On our drill press this hub joins three feed handles to the pinion shaft and carries the depth ring. Distances z run outward from the head's face, in mm.

- Shaft: 15.95 diameter, from a shoulder at z 0.1 to its end at z 24.
- Handle rods: three, 120° apart, 9.45 diameter with an M8 end. They lean outward by 24° and meet the shaft's axis at z 33. Each knob's centre is 167 from that point.
- Depth ring: bore 36, z 1 to 33.5, with a hollow cone from z 28, at 15° to the axis, that opens to 56 at z 33.5. An M6 screw in the ring, at z 22 with a 90° point, must pull it outward onto the hub; eased, the ring turns freely.

A hand pulls one knob with 73 N, which makes 11.1 N m. It meets hands, oil and chips. Plan for 10,000 a year.

I cast the hub in grey iron, turn it all over and chrome it, since hands touch it.

The rods decide the front. At the mouth of its socket a rod sees 73 N x 138 mm = 10.1 N m. On an M8 thread's 6.5 mm root that would be about 375 MPa; on the full 9.45 mm rod it is 122 MPa. Each rod therefore stands about 9 mm deep in a reamed 9.5 mm socket, with the thread below it. The front slopes so that it lies within about 6° of square to the rods.

Behind the 60 mm rim a 15° cone takes the depth ring, and a 35.9 mm spigot guides it. A groove in the spigot has a 45° flank; the screw's point runs down it and draws the ring outward onto the cone.

A 5 mm cross pin drives the shaft. It lies inside the spigot, where the ring covers both ends and keeps it in.

The model, in FreeCAD:

```python
"""Feed hub. Each rod stands in a reamed socket, which takes the bending off its thread. Origin: the head's face, next to the spigot that carries the depth ring."""

import FreeCAD as App
import Part
from FreeCAD import Vector
from math import cos, radians, sin, tan

X, Z = Vector(1, 0, 0), Vector(0, 0, 1)
PLAY = 0.05
END_PLAY = 0.1
CHAMFER = 1
LEAD_IN = 0.5
DRILL_POINT = 0.3
CONE_POINT = 2.25
FEED_FACE = 37
HUB_SEAT = (16, 24)
HUB_PIN = 12
HUB_PIN_SIZE = (5, 30)
RING_D = 60
RING_L = 33.5
RING_BORE = 36
RING_KNOB = 22
RING_CONE, RING_CONE_ANGLE, RING_GAP = (56, 5), 15, 0.5  # the ring's seat on the hub: mouth, length; the gap that lets it draw tight
DEPTH_WING = (6, 20, 19, 11)
HUB_RIM, HUB_L, HUB_FACE_D = 4, 17, 44
HANDLES = (45, 165, 285)
HANDLE_RAKE = 24
HANDLE_APEX = 70
FEED_ROD_D = 9.5
HANDLE_SEAT = 19.5
HUB_TAP = 12


def polar(r, angle, z=0):
    return Vector(r * cos(radians(angle)), r * sin(radians(angle)), z)


def turned(profile):
    """Revolves (radius, z) points about z."""
    points = [Vector(r, 0, z) for r, z in profile]
    half = Part.Face(Part.makePolygon(points + points[:1]))
    return half.revolve(Vector(0, 0, 0), Z, 360)


def drill(part, start, way, d, depth):
    return part.cut(Part.makeCylinder(d / 2, depth, start, way))


def bore(part, mouth, way, d, depth):
    """A fitting hole with a lead-in."""
    part = drill(part, mouth, way, d, depth)
    return part.cut(Part.makeCone(d / 2 + LEAD_IN, d / 2 - LEAD_IN, 2 * LEAD_IN, mouth, way))


def handle_way(angle):
    return polar(cos(radians(HANDLE_RAKE)), angle, sin(radians(HANDLE_RAKE)))


def handle_seat(angle):
    return Z * (HANDLE_APEX - FEED_FACE) + handle_way(angle) * HANDLE_SEAT


def ring_cone(z):
    """The (radius, z) point of the cone on which the depth ring grips the hub."""
    return (RING_CONE[0] / 2 + (z - RING_L) * tan(radians(RING_CONE_ANGLE)), z)


def hub_profile():
    """The back, with the spigot and the depth ring's cone, and the front, with rim, slope and face."""
    back, toe, spigot, rim, face = RING_L + RING_GAP, RING_L - RING_CONE[1], RING_BORE / 2 - PLAY, RING_D / 2, HUB_FACE_D / 2
    return ([(0, END_PLAY), (spigot - LEAD_IN, END_PLAY), (spigot, END_PLAY + LEAD_IN), (spigot, toe), ring_cone(toe), ring_cone(back), (rim - LEAD_IN, back), (rim, back + LEAD_IN)],
            [(rim, back + HUB_RIM), (face + CHAMFER, back + HUB_L - CHAMFER), (face, back + HUB_L), (0, back + HUB_L)])


def hub_groove():
    """The point of the ring's M6 screw runs down its flank and so draws the ring onto the cone"""
    spigot, mouth, depth = RING_BORE / 2 - PLAY, RING_KNOB - DEPTH_WING[0] / 2, CONE_POINT + LEAD_IN
    wall = mouth + DEPTH_WING[0] + LEAD_IN
    return [(spigot, mouth), (spigot - depth, mouth + depth), (spigot - depth, wall), (spigot, wall)]


back, front = hub_profile()
hub = turned(back + front)
hub = hub.cut(turned(hub_groove()))
hub = bore(hub, Z * END_PLAY, Z, HUB_SEAT[0], HUB_SEAT[1] + 1)
hub = drill(hub, Vector(-RING_BORE / 2, 0, END_PLAY + HUB_PIN), X, HUB_PIN_SIZE[0], RING_BORE)
for angle in HANDLES:
    seat, way = handle_seat(angle), handle_way(angle)
    inward = way * -1
    hub = drill(hub, seat, way, FEED_ROD_D, RING_D)
    hub = hub.cut(Part.makeCone(FEED_ROD_D / 2, 0, FEED_ROD_D * DRILL_POINT, seat, inward))
    hub = drill(hub, seat, inward, 8, HUB_TAP)

result = hub
Part.show(result)
```
